- Connects a ball nut to the moving saddle of a vertical lift, so that the screw can raise a pipetting head and press it onto tips.
- Datum: the screw's axis, and the underside of the nut's flange as height 0.
- Ball nut: body 22 mm across, reaching 27 mm down; flange 42 mm across and 8 mm thick, with four 4.5 mm holes on a 22.6 mm square.
- Saddle: flat 12 mm aluminium plate. Its rear face is 22 mm in front of the axis; it reaches 69 mm to either side and from height -58 to 34.
- An electrics plate stands 37 mm behind the axis. At the lowest position a fixed shelf is 61 mm below the flange.
- Load: up to 1 kN pulling the saddle down during tip loading; about 60 N of head weight at other times.
- Quantity: 150 a year. Dry interior, 15 to 35 °C.

The large force acts downward, so the nut's flange lies on top of the bracket and presses on it directly. The four M4 screws mainly carry the head's weight.

A solid block of 6061-T6, 56 x 44 x 24 mm, needs only sawing, milling and drilling. Its 44 mm depth centres the nut 22 mm behind the saddle and leaves 1 mm between flange and saddle. The bore is 22.2 mm, so the nut's body drops in freely.

Two M6 screws run from the back through the full depth, 20 mm either side of the axis, which leaves 5.6 mm of metal between each hole and the bore. They take 11 mm of thread in the 12 mm saddle. The nut's force tries to tip the block about its lower edge, 12 mm below the screws: 1,000 × 22 / 12 / 2 = 917 N on each, which is modest for M6.

The part in build123d (millimetres):

```python
"""Nut bracket. The origin is on the screw's axis at the block's underside, z up; the nut's flange rests on z = 24, which is the brief's height 0, and the saddle's rear face is at y = -22."""

from collections import namedtuple
from build123d import *

PLATE = 12
DOWEL_FIT = 3.99
UPRIGHT_Y = 106
UPRIGHT_BACK_Y = UPRIGHT_Y + PLATE
SHELF_T = 15
NEST_DEPTH = 3
DECK_TOP_Z = 133
Guide = namedtuple("Guide", "w h over block_w block_l across along deep length")
LIFT_GUIDE = Guide(15, 10, 16, 32, 42, 25, 20, 4, 280)
TRAY_Z = DECK_TOP_Z - NEST_DEPTH
TRAY_H = 13
RACK_Z = TRAY_Z + TRAY_H
RACK_H = 9
TIP_SEAT = 7
COLLAR = (7.2, 10)
CONE_Z = 320
STRIPPER_T = 5.5
STRIPPER_Z = CONE_Z + TIP_SEAT + 0.5
BLOCK_Z = STRIPPER_Z + STRIPPER_T
BLOCK_H = 40
ARM_Z = BLOCK_Z + BLOCK_H
TIPS_ON = CONE_Z + TIP_SEAT - (RACK_Z + RACK_H + COLLAR[1])  # the stroke that seats the tips
LIFT = TIPS_ON + 3
SADDLE_Y = UPRIGHT_BACK_Y + LIFT_GUIDE.over
SADDLE_H = 92
SCREW_Y = 168
BRACKET, BRACKET_Z, BALL_NUT = (56, 44, 24), 407, (22, 27, 42, 8)
BUFFER = 3
SHELF_Z, CROWN_Z = ARM_Z - LIFT - BUFFER - SHELF_T, ARM_Z + SADDLE_H + BUFFER
UP = (0, 0, 1)
BACK = (0, 1, 0)
ON = (Align.CENTER, Align.CENTER, Align.MIN)
CUT = Mode.SUBTRACT


def grid(w, h, at=(0, 0)):
    return [(at[0] + i * w / 2, at[1] + j * h / 2) for i in (-1, 1) for j in (-1, 1)]


def both(x, others):
    return [(s * x, v) for s in (-1, 1) for v in others]


def facing(way, point):
    return Plane(point, z_dir=way).location


Row = namedtuple("Row", "d length grip seats")
THREAD_PITCH = {3: 0.5, 4: 0.7, 5: 0.8, 6: 1}
CLEARANCE = {2.9: 3.4, 3: 3.4, 3.5: 3.9, 4: 4.5, 4.8: 5.3, 5: 5.5, 6: 6.6}
COUNTERBORE = {3: 6.5, 4: 8, 5: 10}


def row_z(d, length, grip, way, z, points):
    return Row(d, length, grip, [facing(way, (x, y, z)) for x, y in points])


def row_y(d, length, grip, way, y, points):
    return Row(d, length, grip, [facing(way, (x, y, z)) for x, z in points])


BRACKET_SCREWS = row_y(6, 55, BRACKET[1], BACK, SADDLE_Y + PLATE + BRACKET[1], both(20, [BRACKET_Z + BRACKET[2] / 2]))
BALL_NUT_SCREWS = row_z(4, 16, BALL_NUT[3], UP, BRACKET_Z + BRACKET[2] + BALL_NUT[3], grid(22.6, 22.6, (0, SCREW_Y)))
SHELF_AT, CROWN_AT, BRACKET_AT = (Location((0, SCREW_Y, z)) for z in (SHELF_Z, CROWN_Z, BRACKET_Z))


def holes(places, d, top, bottom):
    """Cuts a round hole at each place, between two heights on its axis."""
    with Locations(*places), Locations((0, 0, bottom)):
        Cylinder(d / 2, top - bottom, align=ON, mode=CUT)


def screw_holes(at, clear=(), sunk=(), tapped=(), blind=(), studs=(), pins=()):
    """Cuts the holes for rows of screws into the piece that stands at this place."""
    def seats(row):
        return [at.inverse() * seat for seat in row.seats]
    for row in (*clear, *sunk):
        holes(seats(row), CLEARANCE[row.d], 0, -row.grip)
    for row in sunk:
        holes(seats(row), COUNTERBORE[row.d], row.d + 2, 0)
    for row in studs:
        holes(seats(row), row.d + 0.05, 0, -row.grip)
    for row in pins:
        holes(seats(row), DOWEL_FIT, 0, -row.length - 1)
        holes(seats(row), row.d - 0.2, 0, -row.length - 2)
    for row in tapped:
        holes(seats(row), row.d, -row.grip, -row.grip - PLATE)
    for row in blind:
        pitch = THREAD_PITCH[row.d]
        holes(seats(row), row.d, -row.grip, -row.length - 2 * pitch)
        holes(seats(row), row.d - pitch, -row.grip, -row.length - 5 * pitch)


with BuildPart() as part:
    Box(*BRACKET, align=ON)
    holes([(0, 0)], BALL_NUT[0] + 0.2, BRACKET[2], 0)
    screw_holes(BRACKET_AT, clear=[BRACKET_SCREWS], blind=[BALL_NUT_SCREWS])

result = part.part
```
